Two leads leave a servo motor through a plastic cap; this part seals them there against jets of water.

- Datum: cap underside; x forward, measured from the encoder cover's joint face; y across; z up.
- Leads: 7 mm sheaths along x, at y = ±4, z = 6.1.
- Room in the cap: a channel 17.4 mm wide and 10.8 mm high, standing on a flat gasket.
- Rear limit: a lead clamp at x = -19.5.
- Front limit: the inside of a wall at x = -9.5 at the bottom, leaning back 28° from upright.
- The cap is pulled down by screws; the front pair is at x = -19, y = ±13.2.
- It is slid along the leads before the cap closes over it.
- 20,000 a year.

Rubber changes shape but hardly volume. A block squeezed over its whole length in a closed channel would have nowhere to go and would lift the cap. So I squeeze only a short band and leave the rest slack.

The band is 2 mm long at the rear end, beside the front screws, where the cap presses hardest. It measures 17.7 x 11.3 mm against a 17.4 x 10.8 mm channel, with 6.7 mm holes for the 7 mm leads. The rubber round each lead is squeezed by about 13 to 25 %.

A 1 mm ramp leads to the slack part: 17.0 x 10.4 mm, with 7.1 mm holes. It takes up the rubber that the band displaces and lets the leads slide in.

The front face leans at 28° to follow the wall. NBR resists oil and water. It is pressed in a mould that opens along the holes, so plain stepped pins form them.

The model, in build123d:

```python
"""Grommet."""

import math
from build123d import *

CAP_FRONT = -7
CAP_H = 13
CAP_FRONT_LEAN = 28
CAP_WALL = 2.2
LEAD_PITCH = 8
LEAD_H = 6.1  # in the cap: it leaves the grommet 1.2 over each lead
CHANNEL_W = 17.4  # the grommet's room, between two ribs that tie the front wall to the bosses
GROMMET_REAR = -19.4
GROMMET_BAND = (2, 1)  # length, ramp
GROMMET_PROUD = (0.15, 0.25)  # the band, at each side; above and below
GROMMET_SLACK = 0.2  # the rest, all round
GROMMET_HOLES = (6.7, 7.1)  # in the band, in the rest
GROMMET_R = 0.6


def tan(angle):
    return math.tan(math.radians(angle))


def outline(corners):
    """A face from corners (x, y) or (x, y, radius)."""
    spots, runs = [Vector(*c[:2]) for c in corners], []
    for k, here in enumerate(spots):
        radius = corners[k][2] if len(corners[k]) > 2 else 0
        back, on = (spots[k - 1] - here).normalized(), (spots[(k + 1) % len(spots)] - here).normalized()
        half = math.radians(back.get_angle(on)) / 2
        reach = radius / math.tan(half)
        runs.append((here + back * reach, here + (back + on).normalized() * (radius / math.sin(half) - radius), here + on * reach) if radius else (here,))
    edges = []
    for run, following in zip(runs, runs[1:] + runs[:1]):
        if len(run) == 3:
            edges.append(Edge.make_three_point_arc(*run))
        if (following[0] - run[-1]).length > 1e-6:
            edges.append(Edge.make_line(run[-1], following[0]))
    face = Face(Wire(edges))
    return face if face.normal_at().Z > 0 else -face


def section(corners):
    """A half section (radius, z), ready to revolve about z."""
    return Plane.XZ * outline(corners)


def within(contour):
    """All that lies between a turned contour and the axis."""
    return section([(0, contour[0][1]), *contour, (0, contour[-1][1])])


CAP_ROOF = CAP_H - CAP_WALL


def cap_face(z, inset=0):
    """Where the leaning front lies at the height z."""
    return CAP_FRONT - z * tan(CAP_FRONT_LEAN) - inset / math.cos(math.radians(CAP_FRONT_LEAN))


(band, ramp), (aside, over) = GROMMET_BAND, GROMMET_PROUD
stations = (GROMMET_REAR, GROMMET_REAR + band, GROMMET_REAR + band + ramp, CAP_FRONT)
tight, slack = (CHANNEL_W + 2 * aside, CAP_ROOF + 2 * over), (CHANNEL_W - 2 * GROMMET_SLACK, CAP_ROOF - 2 * GROMMET_SLACK)
with BuildPart() as grommet:
    for x, size in zip(stations, (tight, tight, slack, slack)):
        with BuildSketch(Plane.YZ.offset(x)):
            with Locations((0, CAP_ROOF / 2)):
                RectangleRounded(*size, GROMMET_R)
    loft(ruled=True)
    split(bisect_by=Plane((cap_face(0, CAP_WALL), 0, 0), z_dir=(1, 0, tan(CAP_FRONT_LEAN))), keep=Keep.BOTTOM)
    small, large = GROMMET_HOLES
    with BuildPart(mode=Mode.PRIVATE) as hole:
        revolve(within([(d / 2, x) for d, x in zip((small, small, large, large), stations)]), Axis.Z)
    with Locations(*[Pos(0, side * LEAD_PITCH / 2, LEAD_H) * Rot(0, 90, 0) for side in (-1, 1)]):
        add(hole.part, mode=Mode.SUBTRACT)

result = grommet.part
```
